A plastic controller case, about 0.9 kg, needs an end piece that protects its corners, serves as a foot and hides two screws. It must come off by hand for service.

Datum: middle of the case's underside, z up, y toward the end. The case ends at y = 86 and is 73 mm high. It is 109 mm wide at z = 56.5, and its sides lean in 1° above and below that. Upright corners are R5, top and bottom edges R3.5. The lower long edges are cut off at 45° from x = ±46. Top and underside each have a cross groove at y = 66: 20 mm long, 0.7 mm deep, R1.5. The screws sit in the underside at (±40, 74).

Side windows with controls begin at y = 60; keep clear of them. The whole controller may be 210 mm long and 90 mm high. People lean on it with 100 N. Two per case, 800 a year.

It has to hold without fasteners and still pull off, so it is a stretched-on cap of EPDM, pressed in a shut mould. The hollow is 0.6 mm smaller than the case all round. A bead at top and bottom snaps into the case's grooves, and the rubber is soft enough to strip off the mould's core.

It is 30 mm long and covers the last 24 mm of the case, so it hides the screws and stops 2 mm short of the windows. Outside it measures 116 x 80 mm, with a 45° bevel below, like the case. The walls round the case are about 4 mm thick and lift it off the table.

The end wall is 6 mm thick. A recess 4 mm deep takes rubber out of its middle and leaves the rim to meet a knock first. Six shallow grooves, 0.9 mm deep, run lengthwise along each side and round the corner. They give a hold when the case is lifted, but none when the bumper is pulled off, as they lie along the pull. For that the fingers go behind the bumper's open edge, which stands about 4 mm proud of the case.

The model, in FreeCAD:

```python
"""Bumper, drawn on the case's end at -y. The origin lies on the table, 3.5 below the middle of the case's underside; z is up."""

import math
import FreeCAD as App
import Part
from FreeCAD import Vector

BUMPER_W, BUMPER_H, BUMPER_L, BUMPER_T = 116, 80, 30, 3.5
BUMPER_BEVEL, BUMPER_EDGE_R, BUMPER_CORNER_R, BUMPER_LIP_R = 9, 4.5, 4, 1.5
OVERALL_L = 184
RECESS_W, RECESS_Z, RECESS_DEPTH = 86, (14, 71), 4
GROOVES, GROOVE_PITCH, GROOVE_Z, GROOVE_R, GROOVE_DEPTH = 6, 9, 19, 3.5, 0.9
BUMPER_GRIP = 0.6  # a bumper is moulded so much closer than the case, all round: it holds with about 30 N
CATCH_Y, CATCH_L, CATCH_R, CATCH_H = 66, 20, 1.5, 0.7  # beads in a bumper, grooves in the case
CASE_W, CASE_L = BUMPER_W - 2 * BUMPER_T, 172
CASE_Z0, CASE_Z1, PARTING = BUMPER_T, BUMPER_H - BUMPER_T, 60  # the parting lies under the bumpers
CASE_BEVEL, CASE_EDGE_R, CASE_CORNER_R = 7.5, 3.5, 5
DRAFT = 1  # the sides lean in from the parting


def rounded_rectangle(width, length, radius, z, lean=0.0):
    """A wire at height z, centred on the z axis, drawn in by lean all round."""
    x, y, r = width / 2 - radius, length / 2 - radius, radius - lean
    up = Vector(0, 0, 1)
    return Part.Wire([
        Part.makeLine(Vector(-x, -y - r, z), Vector(x, -y - r, z)),
        Part.makeCircle(r, Vector(x, -y, z), up, 270, 360),
        Part.makeLine(Vector(x + r, -y, z), Vector(x + r, y, z)),
        Part.makeCircle(r, Vector(x, y, z), up, 0, 90),
        Part.makeLine(Vector(x, y + r, z), Vector(-x, y + r, z)),
        Part.makeCircle(r, Vector(-x, y, z), up, 90, 180),
        Part.makeLine(Vector(-x - r, y, z), Vector(-x - r, -y, z)),
        Part.makeCircle(r, Vector(-x, -y, z), up, 180, 270),
    ])


def case_form(inset=0.0):
    """Tub and lid as one solid, smaller by inset; all sides lean in from the parting."""
    low, high = CASE_Z0 + inset, CASE_Z1 - inset
    plan = (CASE_W - 2 * inset, CASE_L - 2 * inset, CASE_CORNER_R - inset)
    sections = [rounded_rectangle(*plan, z, abs(z - PARTING) * math.tan(math.radians(DRAFT)))
                for z in (low, PARTING, high)]
    form = Part.makeLoft(sections, True, True)
    edges = [e for e in form.Edges
             if min(abs(e.CenterOfMass.z - low), abs(e.CenterOfMass.z - high)) < 1e-3]
    form = form.makeFillet(CASE_EDGE_R - inset, edges)
    sole = CASE_W / 2 - CASE_BEVEL - 1 - inset * math.sqrt(2)
    for side in (1, -1):
        corner = Part.makePolygon([
            Vector(side * sole, -CASE_L / 2, CASE_Z0),
            Vector(side * (sole + 20), -CASE_L / 2, CASE_Z0),
            Vector(side * (sole + 20), -CASE_L / 2, CASE_Z0 + 20),
            Vector(side * sole, -CASE_L / 2, CASE_Z0),
        ])
        form = form.cut(Part.Face(corner).extrude(Vector(0, CASE_L, 0)))
    return form


def catch(y, z, way_in):
    """A bead across the case's top or bottom at y: the bumper has it, the case its groove."""
    return Part.makeCylinder(CATCH_R, CATCH_L,
                             Vector(-CATCH_L / 2, y, z + way_in * (CATCH_H - CATCH_R)),
                             Vector(1, 0, 0))


def bumper_outside():
    """The near bumper before it is hollowed."""
    end = -OVERALL_L / 2
    off = GROOVE_R - GROOVE_DEPTH
    x, y, r = BUMPER_W / 2 + off, -OVERALL_L / 2 - off, BUMPER_CORNER_R + off
    start = Vector(x, y + BUMPER_L + 2 * off, 0)
    d = r * (1 - math.sqrt(0.5))
    path = Part.Wire([
        Part.makeLine(start, Vector(x, y + r, 0)),
        Part.Arc(Vector(x, y + r, 0), Vector(x - d, y + d, 0), Vector(x - r, y, 0)).toShape(),
        Part.makeLine(Vector(x - r, y, 0), Vector(x - r - 2, y, 0)),
    ])
    profile = Part.Wire([Part.makeCircle(GROOVE_R, start, Vector(0, -1, 0))])
    groove = path.makePipeShell([profile], True, False)
    pair = [groove, groove.mirror(Vector(0, 0, 0), Vector(1, 0, 0))]

    w = BUMPER_W / 2
    outline = Part.makePolygon([
        Vector(-w + BUMPER_BEVEL, end, 0),
        Vector(w - BUMPER_BEVEL, end, 0),
        Vector(w, end, BUMPER_BEVEL),
        Vector(w, end, BUMPER_H),
        Vector(-w, end, BUMPER_H),
        Vector(-w, end, BUMPER_BEVEL),
        Vector(-w + BUMPER_BEVEL, end, 0),
    ])
    bumper = Part.Face(outline).extrude(Vector(0, BUMPER_L, 0))
    bumper = bumper.makeFillet(BUMPER_EDGE_R, [e for e in bumper.Edges if e.BoundBox.YLength > 1])
    for at, radius in ((end, BUMPER_CORNER_R), (end + BUMPER_L, BUMPER_LIP_R)):
        bumper = bumper.makeFillet(radius, [e for e in bumper.Edges if abs(e.CenterOfMass.y - at) < 1e-3])

    size = (RECESS_W, RECESS_Z[1] - RECESS_Z[0], 2.5)
    recess = Part.makeLoft([
        rounded_rectangle(*size, 0),
        rounded_rectangle(*size, RECESS_DEPTH, RECESS_DEPTH * math.tan(math.radians(5))),
    ], True, True)
    recess.Placement = App.Placement(Vector(0, end, sum(RECESS_Z) / 2),
                                     App.Rotation(Vector(1, 0, 0), -90))
    bumper = bumper.cut(recess)
    grooves = [g.translated(Vector(0, 0, GROOVE_Z + k * GROOVE_PITCH)) for k in range(GROOVES) for g in pair]
    return bumper.cut(grooves).removeSplitter()


room = case_form(BUMPER_GRIP).translated(Vector(0, -BUMPER_GRIP, 0))
room = room.cut([catch(-CATCH_Y, CASE_Z0 + BUMPER_GRIP, 1), catch(-CATCH_Y, CASE_Z1 - BUMPER_GRIP, -1)])
bumper = bumper_outside().cut(room.removeSplitter()).removeSplitter()

result = bumper
Part.show(result)
```
